Two folding blades have to be carried on top of a drone's motor, whose cap is 91 mm across, flat over the middle 44 mm and falling away beyond, with a centring head 15.95 mm in diameter and 2.5 mm high, and four M3 threads on a 22 × 28 mm rectangle. Each blade root is 24 mm wide and 6 mm thick between two 0.5 mm washers, with 0.2 mm of play, and swings on a bush of 7.97 mm, 25 mm from the motor's axis, which seats 2.5 mm deep here and in a separate top plate, with an M5 screw down through it. The blades must swing 90° each way and then meet a stop; at 4,000 rpm each pulls outward with 1.8 kN, and the pair lift 150 N and take 6 N m, in spray, and 2,400 are needed a year.

Running true at 4,000 rpm matters most, so the hub is milled from 6061 bar, with the bush seats and the blade faces cut from the same side.

Two lobes, 24 mm wide and 12 mm thick, carry the blades. At the pivot about 220 mm² remains around the seat and the M5 thread, so 1.8 kN gives 8 MPa in plain tension. But the blade pulls 9.5 mm above the lobe's middle: if the top plate took no share, 17 N m would bend a section modulus of about 415 mm³ and add 41 MPa. The sum, about 50 MPa, is a fifth of the 240 MPa at which 6061-T6 yields, and the lift bends the lobe the other way. The thickness serves this bending as well as the thread's length.

Between the lobes stands a block 25 × 18 mm and 7.2 mm high: root, washers and play. It spaces the top plate, and its corners stop each blade at about 93°, just past the 90° asked.

A round flange 4 mm thick takes the four M3 screws beside the waist. A 16 mm recess, 3 mm deep, centres on the motor's head without bottoming. The underside is cut back 5 mm beyond 34 mm from the axis.

The model, in FreeCAD:

```python
"""Propeller hub."""

import math
import FreeCAD as App
import Part
from FreeCAD import Vector

CLEAR = {3: 3.4, 4: 4.5, 5: 5.5}
CAP_FLAT_R = 22
SHAFT_HEAD_D = 16
SHAFT_HEAD_H = 2.5
PIVOT_R = 25
PIVOT_D = 8
PIVOT_SEAT = 2.5
CLEVIS_PLAY = 0.2
CLEVIS_END, CLEVIS_W, CLEVIS_WAIST, CLEVIS_T, CLEVIS_FILLET = 50, 24, 18, 12, 3.2
HUB_FLANGE_T, HUB_SCREWS, HUB_BLOCK_L, HUB_RELIEF = 4, (22, 28), 25, (34, 5)
WASHER_T = 0.5
ROOT_T = 6
CLEVIS_GAP = ROOT_T + 2 * WASHER_T + CLEVIS_PLAY
UP = Vector(0, 0, 1)
DOWN = Vector(0, 0, -1)


def round_bar(d, at, way, length):
    return Part.makeCylinder(d / 2, length, Vector(*at), way)


def block(xs, ys, zs):
    return Part.makeBox(xs[1] - xs[0], ys[1] - ys[0], zs[1] - zs[0], Vector(xs[0], ys[0], zs[0]))


def arc(centre, start, end):
    """The shorter arc about centre from start to end."""
    middle = centre + ((start + end) * 0.5 - centre).normalize() * (start - centre).Length
    return Part.Arc(start, middle, end).toShape()


HUB_HOLES = [(x * HUB_SCREWS[0] / 2, y * HUB_SCREWS[1] / 2) for x in (1, -1) for y in (1, -1)]


def clevis_plan(flange=False):
    """Two lobes that carry the blades, joined by a waist."""
    lobe_r = CLEVIS_W / 2
    lobe_reach = lobe_r + CLEVIS_FILLET

    # The re-entrant corners, which a cutter leaves round
    if flange:
        flange_reach = CAP_FLAT_R + CLEVIS_FILLET
        x = (flange_reach**2 - lobe_reach**2 + PIVOT_R**2) / (2 * PIVOT_R)
        corner = Vector(x, math.sqrt(flange_reach**2 - x**2), 0)
        waist_end = corner * (CAP_FLAT_R / flange_reach)
    else:
        y = CLEVIS_WAIST / 2 + CLEVIS_FILLET
        corner = Vector(PIVOT_R - math.sqrt(lobe_reach**2 - y**2), y, 0)
        waist_end = Vector(corner.x, CLEVIS_WAIST / 2, 0)
    pivot = Vector(PIVOT_R, 0, 0)
    lobe_start = pivot + (corner - pivot) * (lobe_r / lobe_reach)
    side_start = Vector(PIVOT_R, lobe_r, 0)
    side_end = Vector(CLEVIS_END - lobe_r, lobe_r, 0)

    # Counterclockwise, one lobe and one side of the waist at a time
    edges = []
    for end in (1, -1):
        flanks = []
        for sy in (-end, end):
            c, w, p, l, s, e = [
                Vector(end * v.x, sy * v.y, 0)
                for v in (corner, waist_end, pivot, lobe_start, side_start, side_end)
            ]
            flanks.append([arc(c, w, l), arc(p, l, s), Part.LineSegment(s, e).toShape()])
        tip = Part.Arc(
            Vector(end * side_end.x, -end * lobe_r, 0),
            Vector(end * CLEVIS_END, 0, 0),
            Vector(end * side_end.x, end * lobe_r, 0),
        ).toShape()
        near = Vector(end * waist_end.x, end * waist_end.y, 0)
        far = Vector(-end * waist_end.x, end * waist_end.y, 0)
        if flange:
            waist = Part.Arc(near, Vector(0, end * CAP_FLAT_R, 0), far).toShape()
        else:
            waist = Part.LineSegment(near, far).toShape()
        edges += flanks[0] + [tip] + flanks[1][::-1] + [waist]
    return Part.Face(Part.Wire(edges))


hub = clevis_plan(flange=True).extrude(UP * HUB_FLANGE_T)
hub = hub.fuse(clevis_plan().extrude(UP * CLEVIS_T)).removeSplitter()
hub = hub.fuse(
    block(
        (-HUB_BLOCK_L / 2, HUB_BLOCK_L / 2),
        (-CLEVIS_WAIST / 2, CLEVIS_WAIST / 2),
        (CLEVIS_T, CLEVIS_T + CLEVIS_GAP),
    )
).removeSplitter()
for end in (1, -1):
    hub = hub.cut(block(sorted((end * HUB_RELIEF[0], end * 60)), (-CLEVIS_W, CLEVIS_W), (0, HUB_RELIEF[1])))
    hub = hub.cut(round_bar(5, (end * PIVOT_R, 0, 0), UP, CLEVIS_T))
    hub = hub.cut(round_bar(PIVOT_D, (end * PIVOT_R, 0, CLEVIS_T), DOWN, PIVOT_SEAT))
hub = hub.cut(round_bar(SHAFT_HEAD_D, (0, 0, 0), UP, SHAFT_HEAD_H + 0.5))
for x, y in HUB_HOLES:
    hub = hub.cut(round_bar(CLEAR[3], (x, y, 0), UP, HUB_FLANGE_T))

result = hub.removeSplitter()
Part.show(result)
```
